A small gear on a reducer's downward shaft steers a pallet truck's drive wheel through a large toothed ring. Heights start at the shaft's lower end.

Requirements:
- Ring: 72 teeth, module 3, 20°, no profile shift, toothed from height 2 to 24, axes 135 apart.
- Shaft: 20 mm in diameter, shoulder at height 40, key 6 wide and 32 long, centred at height 20.
- It must not slide down the shaft.
- The deck's underside is at height 45.
- Torque: up to 88 N m, reversing all day, at up to 60 rpm.
- Open to the hall's dust, greased by hand.
- 200 a year.

135 mm between axes and module 3 fix 18 teeth. They start at the shaft's end and are 26 wide, so the ring's 22 mm is always covered with 2 to spare at each side.

At 88 N m the tooth force is 88/0.027 = 3.3 kN. Over 22 mm of contact that is about 145 MPa at the tooth's root with its form factor. Dust and hand greasing make wear the greater risk, so the part is case-hardened 16MnCr5.

The rest of the length to the shoulder is a 38 mm hub. It is smaller than the teeth's 46.5 mm root circle, so the hob runs out freely. The hub also gives an M6 set screw a place away from the teeth, opposite the keyway, 7 below the top. The screw keeps the pinion up against the shoulder. Over the keyway the hub still has 6 mm of wall. The bore is ground after hardening.

The model, in CadQuery:

```python
"""Steering pinion."""

import math
import cadquery as cq

BACKLASH = 0.15
STEER_MODULE = 3
STEER_TEETH = 18
REDUCER_SHAFT = 20
STEER_FACE = 26
STEER_HUB = 38
STEER_PINION_H = 40


def sin(degrees):
    return math.sin(math.radians(degrees))


def cos(degrees):
    return math.cos(math.radians(degrees))


def tan(degrees):
    return math.tan(math.radians(degrees))


def polar(radius, degrees, centre=(0, 0)):
    return centre[0] + radius * cos(degrees), centre[1] + radius * sin(degrees)


def toothed(module, teeth, shift=0):
    """Involute teeth of 20 degrees, one of them on +x."""
    pitch = module * teeth / 2
    base, tip, root = pitch * cos(20), pitch + module * (1 + shift), pitch - module * (1.25 - shift)
    involute = lambda r: math.degrees(math.sqrt((r / base) ** 2 - 1) - math.acos(base / r))
    half = lambda r: math.degrees((module * (math.pi / 2 + 2 * shift * tan(20)) - BACKLASH) / 2 / pitch) + involute(pitch) - involute(r)
    form = math.hypot(base, pitch * sin(20) - module * (1.25 - shift) / sin(20)) if pitch * sin(20) ** 2 > module * (1.25 - shift) else base
    form = max(form, root + 0.25 * module)
    corner = module * (math.pi / 4 - 1.25 * tan(20)) + BACKLASH / 2
    swept = lambda r: 180 / teeth - math.degrees(math.acos(root / r) + (corner - math.sqrt(r**2 - root**2)) / pitch)  # by the hob's corner
    foot, waist = swept(root), root + 0.35 * (form - root)
    radii = [form + (tip - form) * f for f in (0, 0.15, 0.5, 1)]
    wheel = cq.Workplane("XY").moveTo(*polar(root, -foot))
    for k in range(teeth):
        a = 360 * k / teeth
        wheel = (
            wheel.threePointArc(polar(waist, a - swept(waist)), polar(form, a - half(form)))
            .spline([polar(r, a - half(r)) for r in radii[1:]], includeCurrent=True)
            .lineTo(*polar(tip, a + half(tip)))
            .spline([polar(r, a + half(r)) for r in radii[-2::-1]], includeCurrent=True)
            .threePointArc(polar(waist, a + swept(waist)), polar(root, a + foot))
            .lineTo(*polar(root, a + 360 / teeth - foot))
        )
    return wheel.close()


hub = cq.Workplane("XY").workplane(offset=STEER_FACE).circle(STEER_HUB / 2).extrude(STEER_PINION_H - STEER_FACE)
bore = cq.Workplane("XY").circle(REDUCER_SHAFT / 2).extrude(STEER_PINION_H)
keyway = cq.Workplane("XY").box(12.8, 6, STEER_PINION_H, centered=(False, True, False))
grub = cq.Workplane("YZ", origin=(-STEER_HUB / 2, 0, STEER_PINION_H - 7)).circle(3).extrude(STEER_HUB / 2)

pinion = (
    toothed(STEER_MODULE, STEER_TEETH)
    .extrude(STEER_FACE)
    .union(hub)
    .cut(bore.union(keyway))
    .cut(grub)
)

result = pinion
```
